This shell carries the drive of a lathe-loading gripper between the arm's coupling at its foot (z = 0) and a 100 mm guide head at z = 88, with 10 kg held at z = 154; 600 are needed a year. The coupling is 75 mm across, and its 71 mm ring reaches up to z = 6 with M5 threads on a 64 mm circle at 0, 120, 180 and 300 degrees, and a hole for a 4 mm locating pin at 90 degrees on the same circle; inside go a cover with a 55 mm spigot seated at z = 8.5, a 50 mm circuit board with its top at z = 12.8 and three M2 screws on a 44 mm circle, a 42 mm drive from z = 17 to 80, and a 72 mm deck with a 55 mm spigot, seated at z = 81. The head brings three M6 screws on an 84 mm circle at 50, 170 and 290 degrees and two 4 mm dowels, and the coolant and chips that fall through it onto the deck must run out.

Everything inside is round and two spigots seal on O-rings, so the body is turned from 6061 bar, then milled and anodised. A casting would still need all those bores cut.

Both sealing bores are 55 mm, with ramps that lead the rings in. Between them the bore narrows to 47 mm round the drive, and the outside to a 51 mm waist. That leaves a 2 mm wall: 98 N at z = 154 bends it with 10.7 Nm, or about 3 MPa.

The M5 threads are in the coupling, so the screws go in from above. Four scallops cut into the foot's flank give their heads seats at z = 18 and leave room for an L-key under the bowl.

Three lugs, left between two bores, carry the board. Round the deck, three gutters 9 mm deep lie between the head's screws, each with a 5 mm drain at both ends that leaves through the underside of the bowl. All threads for deck, cover and head are blind, so none leaks.

The model, in build123d:

```python
"""Body."""

from math import cos, radians, sin, tan
from build123d import *

MOUNT_SEAT_Z = 18
SEAM_Z = 88
JAW_ANGLES = (90, 210, 330)
FOOT_D = 75
FOOT_H = 17
FOOT_BLEND_R = 18
FOOT_SLOPE = 36
WAIST_D = 51
FLARE_R = 20
FLARE_SLOPE = 60
BOWL_R = 14
BOWL_Z = 83.5
HEAD_D = 100
EDGE = 0.3
LEAD_IN = 0.5
MOUNT_R = 32
MOUNT_ANGLES = (0, 120, 180, 300)
SCALLOP_R = 22
SCALLOP_WALL_R = 26.5
RECESS_D = 71  # centres the coupling's tapped ring
RECESS_Z = 6  # the mounting face
SEAL_BORE_D = 55
WAIST_BORE_D = 47
FLARE_BORE_Z = (57, 64.5)
LUG_Z = (12.8, 16.2)  # three lugs carry the control board
LUG_W = 5
LUG_ROOT_R = 2.2
BOARD_ROOM = (50, 16.5)  # between the lugs: diameter, height
GUTTER_R = (35, 46.5)  # the deck sheds liquid and chips into three gutters
GUTTER_DEPTH = 9
GUTTER_ARC = (-3, 63)  # from a jaw
DRAIN_D = 5  # at both ends of each gutter, out through the underside of the bowl
DRAIN_R = 43
PIN_D = 4  # ISO 2338
PIN_DEPTH = 6
BASE_PIN_ANGLE = 90
PIN_TIGHT = 0.02  # dowel holes under size
HOUSING_PIN_R = 40
HOUSING_PIN_ANGLES = (72, 312)
HOUSING_SCREW_R = 42
HOUSING_SCREW_TURN = -40  # from a jaw
DECK_Z = 85
DECK_D = 72
DECK_T = 4
DECK_SCREW_R = 32
DECK_SCREW_ANGLES = (0, 60, 120, 180, 240, 295)  # one is out of step, so that the drive's leads come to their sockets
COVER_T = 2.5
COVER_Z = RECESS_Z + COVER_T  # its seat in the body
COVER_SCREW_R = 31.6
COVER_SCREW_ANGLES = (60, 150, 240, 330)
BOARD_SCREW_D = 2
BOARD_SCREW_R = 22
BOARD_SCREW_ANGLES = (30, 150, 270)
THREADS = {2: (0.4, 2.2), 2.5: (0.45, 2.7), 3: (0.5, 3.4), 4: (0.7, 4.5), 5: (0.8, 5.5), 6: (1, 6.6)}
HOUSING_TAP = (6, 11.5)
DECK_TAP = (3, 7)
COVER_TAP = (3, 6.5)
ON_BASE = (Align.CENTER, Align.CENTER, Align.MIN)


def polar(r, angle):
    return r * cos(radians(angle)), r * sin(radians(angle))


def around(r, angles, turn=0):
    return [polar(r, a + turn) for a in angles]


def level(z):
    return Plane.XY.offset(z)


def spots(points, z, down=False):
    """Places on a face at height z; down if that face looks down."""
    return Locations(*[Location((x, y, z), (180 * down, 0, 0)) for x, y in points])


def turned(points):
    """A solid of revolution about Z from (radius, z) corners."""
    with BuildPart() as part:
        with BuildSketch(Plane.XZ):
            with BuildLine():
                Polyline(*points, close=True)
            make_face()
        revolve(axis=Axis.Z)
    return part.part


def drill_depth(tap):
    d, depth = tap
    return depth + 1.5 * THREADS[d][0] + 0.1


def drill_point(d):
    return d / 2 * tan(radians(20))


def tapped(tap):
    """A blind tapped hole below z = 0, with the tap drill's hole beyond the thread."""
    d, depth = tap
    core, end = d - THREADS[d][0], drill_depth(tap)
    return turned([(0, 0), (d / 2, 0), (d / 2, -depth), (core / 2, -depth), (core / 2, -end), (0, -end - drill_point(core))])


def reamed(d, depth):
    """A blind dowel hole below z = 0, with a lead-in and the drill's hole beyond the reamer's."""
    core, end = d - 0.2, depth + 0.6
    return turned([(0, 0), (d / 2 + EDGE, 0), (d / 2, -EDGE), (d / 2, -depth), (core / 2, -depth), (core / 2, -end), (0, -end - drill_point(core))])


def body_outline():
    """The body's flank from the foot to the bowl: corners, and the radius that leads to each (convex positive)."""
    a, b = radians(FOOT_SLOPE), radians(FLARE_SLOPE)
    foot, waist, head = FOOT_D / 2, WAIST_D / 2, HEAD_D / 2
    shoulder = (foot - FOOT_BLEND_R * (1 - cos(a)), FOOT_H + FOOT_BLEND_R * sin(a))
    neck_r = waist + FOOT_BLEND_R * (1 - cos(a))
    neck = (neck_r, shoulder[1] + (shoulder[0] - neck_r) / tan(a))
    bowl = (head - BOWL_R * (1 - cos(b)), BOWL_Z - BOWL_R * sin(b))
    flare_r = waist + FLARE_R * (1 - cos(b))
    flare = (flare_r, bowl[1] - (bowl[0] - flare_r) / tan(b))
    return [((foot, FOOT_H), 0), (shoulder, FOOT_BLEND_R), (neck, 0), ((waist, neck[1] + FOOT_BLEND_R * sin(a)), -FOOT_BLEND_R),
            ((waist, flare[1] - FLARE_R * sin(b)), 0), (flare, -FLARE_R), (bowl, 0), ((head, BOWL_Z), BOWL_R)]


def body_bores():
    """The body's inside, as (radius, z): from the top down to the lugs, and from the foot up to them."""
    deck, seal, waist, cover, lug = DECK_D / 2 + 0.1, SEAL_BORE_D / 2, WAIST_BORE_D / 2, RECESS_D / 2, BOARD_SCREW_R - LUG_W / 2 - 0.2
    seat, ramp = DECK_Z - DECK_T, 1
    top = [(deck + LEAD_IN, SEAM_Z), (deck, SEAM_Z - LEAD_IN), (deck, seat), (seal + 0.4, seat), (seal, seat - ramp), (seal, FLARE_BORE_Z[1]), (waist, FLARE_BORE_Z[0]),
           (waist, LUG_Z[1]), (lug, LUG_Z[1])]
    foot = [(cover + EDGE, 0), (cover, EDGE), (cover, COVER_Z), (seal + LEAD_IN, COVER_Z), (seal, COVER_Z + ramp), (seal, LUG_Z[0]), (lug, LUG_Z[0])]
    return top, foot


def board_room_plan():
    with BuildSketch() as plan:
        Circle(BOARD_ROOM[0] / 2)
        with PolarLocations(BOARD_SCREW_R + LUG_W, 3, BOARD_SCREW_ANGLES[0]):
            SlotCenterToCenter(2 * LUG_W, LUG_W, mode=Mode.SUBTRACT)
        fillet([v for v in plan.vertices() if Vector(v).length > BOARD_ROOM[0] / 2 - 0.001 and abs(v.Y) > 0.001], LUG_ROOT_R)
    return plan.sketch


def drains():
    return [place for end in GUTTER_ARC for place in around(DRAIN_R, JAW_ANGLES, end)]


flank, (top, foot) = body_outline(), body_bores()
with BuildPart() as body:
    with BuildSketch(Plane.XZ):
        with BuildLine():
            for (start, _), (end, radius) in zip(flank, flank[1:]):
                RadiusArc(start, end, -radius) if radius else Line(start, end)
            Polyline(flank[-1][0], (HEAD_D / 2, SEAM_Z - 0.2), (HEAD_D / 2 - 0.2, SEAM_Z), *top, *foot[::-1], (FOOT_D / 2 - EDGE, 0), (FOOT_D / 2, EDGE), flank[0][0])
        make_face()
    revolve(axis=Axis.Z)
    with spots(around(SCALLOP_WALL_R + SCALLOP_R, MOUNT_ANGLES), MOUNT_SEAT_Z):
        Cylinder(SCALLOP_R, flank[3][0][1] - MOUNT_SEAT_Z, align=ON_BASE, mode=Mode.SUBTRACT)
    with spots(around(MOUNT_R, MOUNT_ANGLES), 0):
        Cylinder(THREADS[5][1] / 2, MOUNT_SEAT_Z, align=ON_BASE, mode=Mode.SUBTRACT)
    with BuildSketch(level(SEAM_Z)):
        with PolarLocations(0, 3, JAW_ANGLES[0]):
            SlotArc(Edge.make_circle(sum(GUTTER_R) / 2, start_angle=GUTTER_ARC[0], end_angle=GUTTER_ARC[1]), GUTTER_R[1] - GUTTER_R[0])
    extrude(amount=-GUTTER_DEPTH, mode=Mode.SUBTRACT)
    with spots(drains(), SEAM_Z):
        Hole(DRAIN_D / 2, SEAM_Z - FLARE_BORE_Z[1])
    with BuildSketch(level(LUG_Z[0])):
        add(board_room_plan())
    extrude(amount=BOARD_ROOM[1] - LUG_Z[0], mode=Mode.SUBTRACT)
    with spots(around(BOARD_SCREW_R, BOARD_SCREW_ANGLES), LUG_Z[1]):
        Hole(BOARD_SCREW_D / 2, LUG_Z[1] - LUG_Z[0])
    with spots(around(HOUSING_SCREW_R, JAW_ANGLES, HOUSING_SCREW_TURN), SEAM_Z):
        add(tapped(HOUSING_TAP), mode=Mode.SUBTRACT)
    with spots(around(HOUSING_PIN_R, HOUSING_PIN_ANGLES), SEAM_Z):
        add(reamed(PIN_D - PIN_TIGHT, PIN_DEPTH), mode=Mode.SUBTRACT)
    with spots(around(DECK_SCREW_R, DECK_SCREW_ANGLES), DECK_Z - DECK_T):
        add(tapped(DECK_TAP), mode=Mode.SUBTRACT)
    with spots(around(COVER_SCREW_R, COVER_SCREW_ANGLES), COVER_Z, down=True):
        add(tapped(COVER_TAP), mode=Mode.SUBTRACT)
    with spots([polar(MOUNT_R, BASE_PIN_ANGLE)], COVER_Z, down=True):
        add(reamed(PIN_D - PIN_TIGHT, PIN_DEPTH), mode=Mode.SUBTRACT)

result = body.part
```
